A robot's cable trunk is anchored once inside its cast base. The fitter closes the clamp on the trunk outside the base, then passes both in through a rear window and fixes them there.
- Origin: the M5 thread nearer the clamp, on a vertical rib that faces the window. A second M5 lies level with it, 16 mm further from the clamp.
- The rib is 16 mm thick, and ends 8 mm from the origin on the clamp's side.
- The clamp's M5 screw stands upright, 22 mm to the right as seen from the window, 44 mm inward from the rib's face and 13 mm below the origin. The clamp is 12 mm wide.
- The base's floor is 32 mm below the origin.
- The trunk may pull with 20 N.
- Both rib screws are driven straight from the window.
- Yearly need: 500.

The rib's screws face the window while the clamp's screw stands upright, so the part needs one vertical and one level face: 3 mm mild steel, laser cut and bent once.

The upright lies on the rib's face and runs on past its end. There a shelf 33 mm wide bends inward and passes the rib with 5 mm to spare. The shelf is tapped M5, so the clamp closes without a loose nut. Its end is 7.5 mm past that screw.

A relief slot beside the bend keeps the bend from tearing into the flat screw tab. It leaves a neck 8.5 x 3 mm, the weakest section. A 20 N pull along the rib, 45.5 mm away, bends it with 910 N mm: 910 / (8.5 x 3² / 6) = 71 MPa, well within the steel's strength.

The lower edge stays 3 mm off the floor. The part is tumbled before zinc plating, since cables pass close by.

The model, in CadQuery:

```python
"""Trunk bracket. The base's clamp is closed on it outside the base; it then goes in through the rear window with the trunk.
The brief's origin, the M5 thread nearer the clamp, lies at (-79, -16, 41) here; x points inward from the window, z up, and the clamp lies toward -y."""

import cadquery as cq

CLEAR = {2.5: 2.7, 3: 3.4, 4: 4.5, 5: 5.5, 6: 6.6, 8: 9}
BASE_DECK = 28
RIB_X = -79
RIB_SCREW_Z = 41
BRACKET_SCREWS = (-16, 0)
BRACKET_T, BRACKET_R, BRACKET_SHELF, BRACKET_FOOT, BRACKET_EDGE = 3, 3, (-62, -29), 12, 7.5
BASE_CLAMP = (18, 38, -35)


def bracket_upright(top):
    """The trunk bracket's upright, which reaches z = top under the shelf."""
    (outer, inner), near, far, high = BRACKET_SHELF, BRACKET_SCREWS[0] - BRACKET_EDGE, BRACKET_SCREWS[1] + BRACKET_EDGE, RIB_SCREW_Z + BRACKET_EDGE
    relief = BASE_DECK - BRACKET_T - BRACKET_R - 1.5
    outline = [(outer, BRACKET_FOOT), (far, BRACKET_FOOT), (far, high), (near, high), (near, relief), (inner, relief), (inner, top), (outer, top)]
    relief_corners = cq.selectors.BoxSelector((back - 1, inner - 0.5, relief - 0.5), (RIB_X + 1, near + 0.5, relief + 0.5))
    return (
        cq.Workplane("YZ", origin=(back, 0, 0))
        .polyline(outline)
        .close()
        .extrude(BRACKET_T)
        .edges("|X")
        .edges(relief_corners)
        .fillet(1)
        .edges("|X and <Z")
        .fillet(2)
        .edges("|X and >Z")
        .fillet(3)
    )


back, bend, end = RIB_X - BRACKET_T, BRACKET_R + BRACKET_T, BASE_CLAMP[2] + BRACKET_EDGE
low = BASE_DECK - bend - 0.2

shelf = (
    cq.Workplane("XZ", origin=(0, BRACKET_SHELF[1], 0))
    .polyline([(back, low), (RIB_X, low), (RIB_X, BASE_DECK - BRACKET_T), (end, BASE_DECK - BRACKET_T), (end, BASE_DECK), (back, BASE_DECK)])
    .close()
    .extrude(BRACKET_SHELF[1] - BRACKET_SHELF[0])
    .edges(cq.selectors.NearestToPointSelector((RIB_X, sum(BRACKET_SHELF) / 2, BASE_DECK - BRACKET_T)))
    .fillet(BRACKET_R)
    .edges("|Y and <X and >Z")
    .fillet(bend)
)

rib_holes = (
    cq.Workplane("YZ", origin=(back, 0, RIB_SCREW_Z))
    .pushPoints([(y, 0) for y in BRACKET_SCREWS])
    .circle(CLEAR[5] / 2)
    .extrude(BRACKET_T)
)
clamp_hole = (
    cq.Workplane("XY", origin=(BASE_CLAMP[2], -BASE_CLAMP[1], BASE_DECK))
    .circle(5 / 2)
    .extrude(-BRACKET_T)
)

result = bracket_upright(low).union(shelf).cut(rib_holes).cut(clamp_hole)
```
